Fixed plate of a variable air capacitor in an RF matching unit; 25 per capacitor, 5,000 a year.

- Datum: the rotor's axis, with y up.
- Moving plates: half discs of radius 34 on a hub of radius 8, turning through half a turn. Neighbouring ones leave a space of 1.5, and this plate stands in its middle with about 0.5 of air each side, at 173 V peak.
- Supports: two brass bars, 10 across, at (±19, -39), with grooves 0.6 wide down to a root of 6.
- With 24 moving plates, the full mesh must give at least 1,200 pF; turned away, as little as possible.
- At least 3 from the earthed hub.
- Dry air; the plate must stay flat.

A space of 1.5 with 0.5 of air on both sides leaves 0.5 for the plate. It is laser cut from brass sheet, which solders readily into the bars' grooves, and stays flat because nothing is bent.

The plate is 72 x 44, so it covers nearly all of the swept half disc of radius 34. Its upper edge lies 2 below the axis: when the rotor is turned away, its straight edge then stays 2 mm clear and little capacitance remains. A cut-out of radius 11 keeps 3 mm from the hub. The overlap is about 1,534 mm², and 48 gaps of 0.5 give 1,300 pF.

Two slots, 6.1 wide and open at the lower edge, straddle the 6 mm groove roots. The plates can therefore drop onto finished bars from one side, and the whole stack is soldered together. The grooves' play of 0.1 over about 9 mm of height would let a plate's upper edge, 37 above the bars, lean by 0.4 and use up most of its gap of 0.5. A comb must therefore hold the upper edges at their pitch of 2 until the solder has set. The outer corners have a radius of 5.

The part in OpenSCAD (millimetres):

```openscad
// Load stator vane.

$fn = 96;

LOAD_VANES = [0.5, 24];  // thickness, and number of moving plates (the fixed ones are one more); 50 to 1320 pF
VANE_GROOVE = 2;  // each vane is soldered into a turned groove of this depth, which places it
VANE_PLAY = 0.1;
STATOR_W = 72;
STATOR_H = 44;
STATOR_DROP = 2;
STATOR_CLEAR = 11;
STATOR_R = 5;
STATOR_BARS = [[-19, -39], [19, -39]];
STATOR_BAR = 10;

vanes = LOAD_VANES;

fork = STATOR_BAR - 2 * VANE_GROOVE + VANE_PLAY;

// Rectangle w x h with corners of radius r.
module rounded_rectangle(w, h, r) {
    offset(r = r)
        square([w - 2 * r, h - 2 * r], center = true);
}

// Round-ended slot along y.
module slot(length, width) {
    hull()
        for (side = [-1, 1])
            translate([0, side * (length - width) / 2])
                circle(d = width);
}

linear_extrude(height = vanes[0])
    difference() {
        translate([0, -STATOR_DROP - STATOR_H / 2])
            rounded_rectangle(STATOR_W, STATOR_H, STATOR_R);
        circle(r = STATOR_CLEAR);
        for (bar = STATOR_BARS)
            translate([bar[0], bar[1] - STATOR_BAR])
                slot(2 * STATOR_BAR + fork, fork);
    }
```
